Two taper roller bearings carry a rocking plate in a pump, and need a light preload. Castings vary, so the gap behind one outer ring is gauged in each pump, and this part fills it.

- Gap, from the cover's shoulder (datum) to the ring's back: 1.8 to 2.65 mm. The part must be 0.05 to 0.1 mm thicker than the gap.
- Cover's bore: 50.33 mm; its shoulder is flat down to 27 mm.
- Outer ring: flat back from 41 to 47.7 mm across.
- The inner ring, 34 mm across, stands 0.5 mm past that back, rocks, and must not touch.
- Thrust: 5.9 kN. The cross load goes into the cover, not through this part.
- Runs in oil.
- 6,000 a year, over all thicknesses.

Thickness is the whole function here, so the part is a flat ring with both faces ground. Grinding also lets one blank serve every thickness. Steps of 0.05 mm from 1.9 to 2.7 cover the gap's range; the nominal ring is 2.5.

The bore of 42 clears the rocking inner ring by 4 mm all round and still backs the outer ring from 42 to 47.7. That contact is 400 mm², so 5.9 kN presses with 15 N/mm². C45 takes this without hardening and won't settle, which would lose the preload.

Outside, the ring measures 49.99, loose by 0.34 mm in the cover, so it drops in and lies flat on the shoulder. It is blanked from strip and tumbled before grinding, then briefly again after it, as grinding raises a fine burr of its own; so no burr holds it off its seat or comes loose in the oil.

CAD program (CadQuery, mm):

```python
"""Bearing shim."""

import cadquery as cq

TAPER = (26.99, 50.29, 14.22)
CUP_BACKING = 42
SHIM_T = 2.5
SHIM = (CUP_BACKING, TAPER[1] - 0.3, SHIM_T)


def ring(bore, outside, height):
    return cq.Workplane("XY").circle(outside / 2).circle(bore / 2).extrude(height)


result = ring(*SHIM)
```
